The flight controller sits in a sealed metal case inside the drone's nose. This piece closes the case from above.

Take the centre of the case's rim as datum. On it lies a 1 mm rubber gasket, 116 mm along x and 114 mm along y, with 6 mm corners. It must be squeezed to about 0.85 mm all round. The case offers four holes for 2.9 mm tapping screws at (±52, ±51) mm, and nothing between them. The barometer inside has to breathe: leave an opening at (0, −45) with flat ground around it for a 10 mm stick-on membrane.

Antenna cables cross about 10 mm above the gasket. Damp air and some spray mist get into the nose, and the case also screens the electronics. We build 20,000 a year.

Four corner screws leave spans of over 100 mm where the gasket pushes the cover up, so edge stiffness is the problem. A rib 2 mm thick and 90 mm long runs just inside each edge to stiffen it. Nine more ribs cross the middle, because a flat 2 mm plate of this size would drum. All stand 4 mm above the plate, 6 mm above the gasket, which stays clear of the cables.

On a gasket of solid rubber, even these edges would not stay down. Squeezed by 15%, solid rubber of 60 Shore A presses with about 0.54 MPa, or 1.6 N/mm on the case's 3 mm wide side walls. An edge rib with 20 mm of plate has a second moment of about 75 mm⁴, so over 102 mm this load would lift the edge by 5 × 1.6 × 102⁴ / (384 × 71,000 × 75) = 0.4 mm, and the whole squeeze is only 0.15 mm. The gasket's designer is therefore asked for 1.5 mm soft closed-cell sponge instead, still squeezed to 0.85 mm, with 6.2 mm holes at the four screws. In these holes stand the cover's stops, 0.85 mm high and 6 mm across round each screw hole, so that the screws cannot crush the sponge. It presses with about 0.1 MPa, or 0.3 N/mm, which lifts the edge by 0.4 × 0.3 / 1.6 = 0.08 mm and leaves the sponge squeezed by (1.5 − 0.93) / 1.5 = 38% there.

The cover has to screen as well as seal, which calls for metal. Die-cast A380 gives plate, ribs, stops and holes in one shot. Apart from the four stops, the underside stays flat for the gasket. The ribs and stops have 3° of draft, and the holes are cast at 3.4 mm.

The middle ribs stop at y = ±36, so the membrane at y = −45 has clear, flat ground. It is tumbled and painted. Paint, also on the stops, and the gasket would part it electrically from the case and spoil the screening, so plugs in the screw holes keep the paint off a 5 mm circle under each screw head. The head is 5.5 mm across and covers the bare metal, and the screws, whose threads cut into the case, join the two. Between them the gasket still leaves slots 102 mm long and more, half a wavelength at 300,000 / (2 × 102) = about 1,470 MHz, close to the satellite signals at 1,575 MHz. There the cover hardly screens, so the board's designer is also asked for soldered-on screening cans over its fast circuits.

The part in CadQuery (millimetres):

```python
"""Avionics cover. Z = 0 is its underside, on the squeezed gasket, 0.85 mm above the case's rim."""

import cadquery as cq

CLEAR = {3: 3.4, 4: 4.5, 5: 5.5, 6: 6.6, 8: 8.4, 16: 16.5}
AVIONICS_SIZE = (116, 114)
AVIONICS_LID = 2
AVIONICS_LID_SCREWS = [(x, y) for x in (-52, 52) for y in (-51, 51)]  # a 5 mm circle under each head stays free of paint
AVIONICS_STOP_D, AVIONICS_GASKET_FITTED = 6, 0.85  # the stops are as high as the squeezed gasket
AVIONICS_VENT = (0, -45)  # a membrane lets the barometer breathe


def make_avionics_cover():
    width, depth = AVIONICS_SIZE
    plate = cq.Sketch().rect(width, depth).vertices().fillet(6)
    cover = cq.Workplane("XY").placeSketch(plate).extrude(AVIONICS_LID, taper=3)

    rib_plane = cq.Workplane("XY", origin=(0, 0, 1))
    rib_height = AVIONICS_LID + 3
    ribs = rib_plane.rarray(10, 1, 9, 1).rect(2, 72).extrude(rib_height, taper=3)
    # they stiffen the edges
    side_ribs = (
        rib_plane.pushPoints([(width / 2 - 2, 0), (2 - width / 2, 0)])
        .rect(2, 90)
        .extrude(rib_height, taper=3)
    )
    end_ribs = (
        rib_plane.pushPoints([(0, depth / 2 - 2), (0, 2 - depth / 2)])
        .rect(90, 2)
        .extrude(rib_height, taper=3)
    )
    # they keep the screws from crushing the gasket
    stops = (
        cq.Workplane("XY")
        .workplane(invert=True)
        .pushPoints(AVIONICS_LID_SCREWS)
        .circle(AVIONICS_STOP_D / 2)
        .extrude(AVIONICS_GASKET_FITTED, taper=3)
    )
    holes = (
        cq.Workplane("XY", origin=(0, 0, -AVIONICS_GASKET_FITTED))
        .pushPoints([*AVIONICS_LID_SCREWS, AVIONICS_VENT])
        .circle(CLEAR[3] / 2)
        .extrude(AVIONICS_GASKET_FITTED + AVIONICS_LID, taper=-3)
    )
    return cover.union(ribs).union(side_ribs).union(end_ribs).union(stops).cut(holes)


result = make_avionics_cover()
```
